Inside a hose drum, water must turn from the drum's axis toward the wound hose. This piece is screwed into the hub and turns with it around a fixed spigot. The datum is the hub's seat face; outward means away from the drum's middle.

- Hub: four bosses for 4.2 mm tapping screws at ±12 and ±17.5 mm from the axis. From its middle line the seat leans 0.6 degrees inward to both sides, 0.18 mm at the screws, to match a drafted flange. Its bore is 33.2 mm at 4.5 mm outward and 32.6 mm at 34.5 mm.
- Spigot: a tip from 2.5 mm outward, widening from 16.7 to 17.0 mm, and a body from 18.3 mm, widening from 21.4 to 21.9 mm. Its collar starts at 38 mm.
- O-ring: 16.9 × 2.7 mm, centred 16.5 mm outward.
- Outlet: a standard G 3/4 tap connector; the hose must start toward the drum's middle without a kink.
- The piece enters through a 54 mm opening.
- 6 bar, which pushes it inward with 220 N.
- 30,000 a year.

The seal decides the material: the bore must stay round and true in water under load, so I mould it in glass-filled PBT, which hardly swells.

The seal bore is 21.6 mm at the O-ring, with a 2.9 mm wall, and widens outward to 22.0 mm, so that the spigot's body has 0.1 mm of radial play all along. It ends in a step, beyond which a narrower bore guides the spigot's tip with 0.1 mm of radial play. The spigot is thus held on both sides of the O-ring. Two raised bands, 4.5 and 34.5 mm outward, centre the elbow in the hub with 0.1 mm to spare.

A round flange, 52 mm wide and 4 mm thick, passes the 54 mm opening. Its four screws share the thrust at 55 N each.

The outlet leaves at 45 degrees, a gentler start for the hose than a right angle, and carries a moulded G 3/4 thread. The piece lies on its side in the mould, so the two halves form this thread. Two opposed slides form the bores and meet in the branch.

CAD program (FreeCAD, mm):

```python
"""Elbow. The turning half of the swivel, with the outlet. Two bands centre it in the hub.

Z points outward from the drum's middle, where Z = 0. The hub's seat face is at Z = 153.5.
"""

import math
import FreeCAD as App
import Part
from FreeCAD import Vector

DRAFT = 0.6
WALL = 3
CLEAR = 4.5
FIT = 0.3
COLLAR_IN = 153.5
JOURNAL_END = 200
G34 = 26.44
G34_PITCH = 1.814
G34_ANGLE = 55
THREAD_FROM = 3
ENGAGED = 11
ELBOW_AT = 140.5
ELBOW_ANGLE = 45
BRANCH = 16
BRANCH_BORE = 18.5
NECK_D, ELBOW_D, ELBOW_END, ELBOW_FLANGE, BANDS = 24.5, 27.4, 191, (52, 4), (158, 188)
ELBOW_SCREWS = [(s * 12, t * 17.5) for s in (-1, 1) for t in (-1, 1)]
SEAL_BORE = 21.6
SEAL_AT = 170
GLAND = (2.3, 3.6)
SPIGOT_PLAY = 0.1
THRUST = (32, 27, 2)
THRUST_AT = JOURNAL_END - WALL


def slope(height, angle=DRAFT):
    """What a drafted wall leans over that height."""
    return abs(height) * math.tan(math.radians(angle))


def polygon(points):
    """A closed wire through the points."""
    return Part.makePolygon([*points, points[0]])


def turned(*outline, rounds=()):
    """A closed outline of (radius, height), turned about Z. rounds: (corner's number, radius)."""
    points = [Vector(x, 0, z) for x, z in outline]
    radii = dict(rounds)
    edges, last = [], points[0]
    for i, corner in enumerate(points[1:], 1):
        start = end = corner
        if i in radii:
            a = (points[i - 1] - corner).normalize()
            b = (points[(i + 1) % len(points)] - corner).normalize()
            half = a.getAngle(b) / 2
            start = corner + a * (radii[i] / math.tan(half))
            end = corner + b * (radii[i] / math.tan(half))
            middle = corner + (a + b).normalize() * (radii[i] / math.sin(half) - radii[i])
        edges.append(Part.LineSegment(last, start).toShape())
        if i in radii:
            edges.append(Part.Arc(start, middle, end).toShape())
        last = end
    edges.append(Part.LineSegment(last, points[0]).toShape())
    return Part.Face(Part.Wire(edges)).revolve(Vector(0, 0, 0), Vector(0, 0, 1), 360)


def post(at, d, start, end):
    """A boss or hole along Z, d across."""
    return Part.makeCylinder(d / 2, end - start, Vector(*at, start))


def hub_bore(z):
    """The radius inside the hub at that height."""
    return THRUST[0] / 2 + 0.2 + slope(THRUST_AT - z)


def elbow_flange():
    """The flange that holds the elbow on the hub, drafted toward both sides."""
    wide, thick = ELBOW_FLANGE
    middle, edge = COLLAR_IN - thick / 2, thick / 2 - slope(wide)
    section = polygon([
        Vector(-wide, y, middle + z)
        for y, z in [(-wide, -edge), (0, -thick / 2), (wide, -edge), (wide, edge), (0, thick / 2), (-wide, edge)]
    ])
    return Part.Face(section).extrude(Vector(2 * wide, 0, 0)).common(post((0, 0), wide, ELBOW_AT, ELBOW_END))


def pipe_thread(start, end):
    """A moulded G 3/4 thread along Z with chamfered ends."""
    crest, deep, flat = G34 / 2, 0.64 * G34_PITCH, G34_PITCH / 12
    wide = flat + slope(deep + 0.1, G34_ANGLE / 2)
    turn = Part.makeHelix(G34_PITCH, G34_PITCH, crest)
    section = polygon([
        Vector(crest - deep, 0, -flat),
        Vector(crest + 0.1, 0, -wide),
        Vector(crest + 0.1, 0, wide),
        Vector(crest - deep, 0, flat),
    ])
    groove = Part.Wire(turn).makePipeShell([section], True, True)
    stub = turned((0, start), (crest - 0.8, start), (crest, start + 0.8), (crest, end - 0.8), (crest - 0.8, end), (0, end))
    for k in range(int(start / G34_PITCH) - 1, int(end / G34_PITCH) + 2):
        stub = stub.cut(groove.translated(Vector(0, 0, k * G34_PITCH)))
    return stub


def swivel(z, under=0):
    """A point of the seal's drafted bore at that height, or so far under it."""
    return SEAL_BORE / 2 + (z - SEAL_AT) * slope(1) - under, z


OUTLET = App.Placement(Vector(0, 0, ELBOW_AT), App.Rotation(Vector(0, 1, 0), 180 - ELBOW_ANGLE))


def on_outlet(body, along=0):
    """A body made along Z, placed on the outlet's axis so far along it."""
    body = body.translated(Vector(0, 0, along))
    body.Placement = OUTLET * body.Placement
    return body


def elbow_cores():
    """The stepped bore for the spigot, and the branch's mouth. Both cores draw along Z and meet in the branch."""
    step, (pilot, _) = SEAL_AT - GLAND[1] / 2, swivel(ELBOW_AT, GLAND[0] - SPIGOT_PLAY)
    mouth = OUTLET.multVec(Vector(0, 0, BRANCH))
    low = mouth.z - BRANCH
    passage = (
        on_outlet(post((0, 0), 2 * pilot + 0.6, -BRANCH, BRANCH - 1))
        .fuse(post((0, 0), ELBOW_D, ELBOW_AT + BRANCH, ELBOW_END))
        .fuse(post((0, 0), 2 * pilot + 1, ELBOW_AT, ELBOW_END))
    )
    long_core = turned(
        (0, low), swivel(low, GLAND[0] - SPIGOT_PLAY), swivel(step, GLAND[0] - SPIGOT_PLAY), swivel(step),
        swivel(ELBOW_END - 2), swivel(ELBOW_END, -0.7), (0, ELBOW_END), rounds=[(3, FIT)],
    ).common(passage)

    squash = math.cos(math.radians(ELBOW_ANGLE))
    ovals = []
    for up in (-BRANCH, BRANCH):
        r = BRANCH_BORE / 2 - FIT - up * slope(1, 1)
        centre = Vector(mouth.x, mouth.y, mouth.z + up)
        oval = Part.Ellipse(centre + Vector(0, r, 0), centre - Vector(r * squash, 0, 0), centre)
        ovals.append(Part.Wire(oval.toShape()))
    short_core = Part.makeLoft(ovals, True).common(on_outlet(post((0, 0), BRANCH_BORE, -BRANCH, BRANCH)))

    tip, root, thick = ELBOW_AT + 4, mouth.z - 8, 11.6
    foot = thick / 2 + slope(root - tip)
    rib = polygon([
        Vector(pilot - 2.6, y, z)
        for y, z in [(-thick / 2, tip), (thick / 2, tip), (foot, root), (-foot, root)]
    ])
    short_core = short_core.fuse(Part.Face(rib).extrude(Vector(1.3, 0, 0)))  # blunts the two ridges between the cores
    return long_core, short_core


neck, r, back, step = NECK_D / 2, ELBOW_D / 2, COLLAR_IN - ELBOW_FLANGE[1], SEAL_AT - GLAND[1] / 2
elbow = elbow_flange().fuse(
    turned((0, ELBOW_AT - neck), (neck, ELBOW_AT - neck), (neck, back - 0.2), (neck + 2, back + FIT), (neck + 2, COLLAR_IN - FIT),
           (neck, COLLAR_IN + 0.2), (neck, step - 3), (r, step), (r, ELBOW_END), (0, ELBOW_END), rounds=[(1, neck - 0.2), (2, 1), (5, 1)])
)
for z in BANDS:
    elbow = elbow.fuse(turned((0, z - 2), (hub_bore(z) - 0.1, z - 0.8), (hub_bore(z) - 0.1, z + 0.8), (0, z + 2)))
for at in ELBOW_SCREWS:
    elbow = elbow.cut(post(at, CLEAR, back, COLLAR_IN))
elbow = elbow.fuse(on_outlet(post((0, 0), NECK_D - 0.7, ENGAGED - BRANCH, THREAD_FROM), BRANCH - ENGAGED))
elbow = elbow.fuse(on_outlet(pipe_thread(THREAD_FROM, ENGAGED), BRANCH - ENGAGED))
for core in elbow_cores():
    elbow = elbow.cut(core)

result = elbow
Part.show(result)
```
